Two inductive sensors end the up and down strokes of a hydraulic press by sensing a steel flag that moves with it. A bracket holds the pair on a post of the bench. One design must serve both the shear and the punch.

Measure from the post's face and from the upright line through its two M5 threads, which are 82 mm apart.

- Sensors: M12, 50 mm long, threaded over the front 42 mm, each with two thin nuts 18 mm across flats.
- Their axes lie 22 mm off the post, and their noses 31 mm to one side of the line.
- They stand 53 mm apart at the shear and 68 mm at the punch, centred between the threads. Each must be adjustable by at least 2 mm up and down.
- On the side away from the noses, the post's flat face ends 11 mm from the line.
- Load: only the sensors and their leads, with the shocks of cutting.
- 400 a year, in a dusty workshop.

Two spacings and an adjustment call for a slot rather than holes. An angle of 3 mm DC01 is enough for two light sensors. It is laser cut, folded once and powder coated, with no tooling to pay for.

- **Slot:** 86 x 12.4 mm, centred 22 mm off the post. It lets the sensors stand up to 86 - 12.4 = 73.6 mm apart. At the punch's 68 mm, each can still move 2.8 mm outward, and further inward.
- **Upright leg:** 36 mm high. The nuts' corners reach 10.4 mm from the axis, so they lie flat on the sheet and stay clear of the bend. The leg stands 15 mm behind the noses, which leaves thread on both sides for the nuts.
- **Foot:** 26 mm wide, with two 5.5 mm holes. It ends 10 mm beyond the line of threads, still on the post's flat face.
- **Length:** 96 mm, which leaves 5 mm of sheet beyond each end of the slot.

CAD program (OpenSCAD, mm):

```openscad
// Switch bracket, drawn lying on its foot: z = 0 is the post's face, and y runs along the post.
// x = 0 is the leg's face toward the noses; the line of the threads lies at x = 16.

$fn = 96;

eps = 0.01;
SIDES = [-1, 1];
CLEARANCE = 5.5;  // for M5 screws
SWITCH_BRACKET_SIZE = [26, 96, 36];
SWITCH_T = 3;
SWITCH_OUT = 22;
SWITCH_BRACKET_SCREWS = [for (s = SIDES) [16, s * 41]];

w = SWITCH_BRACKET_SIZE[0];
length = SWITCH_BRACKET_SIZE[1];
h = SWITCH_BRACKET_SIZE[2];
slot_length = length - 10;
slot_d = 12.4;

// A rectangle whose corner at the origin is rounded.
module bend(r) {
    hull() {
        translate([r, r]) circle(r);
        translate([r, 0]) square([w - r, h]);
        translate([0, r]) square([w, h - r]);
    }
}

// The section of sheet t thick, bent with an inside radius of t.
module folded(t) {
    difference() {
        bend(2 * t);
        translate([t, t]) bend(t);
    }
}

module slot(overall, d) {
    hull()
        for (s = SIDES)
            translate([s * (overall - d) / 2, 0]) circle(d = d);
}

difference() {
    rotate([90, 0, 0])
        linear_extrude(length, center = true)
            folded(SWITCH_T);

    translate([-eps, 0, SWITCH_OUT])
        rotate([90, 0, 90])
            linear_extrude(SWITCH_T + 2 * eps)
                slot(slot_length, slot_d);

    for (place = SWITCH_BRACKET_SCREWS)
        translate([place[0], place[1], -eps])
            cylinder(d = CLEARANCE, h = SWITCH_T + 2 * eps);
}
```
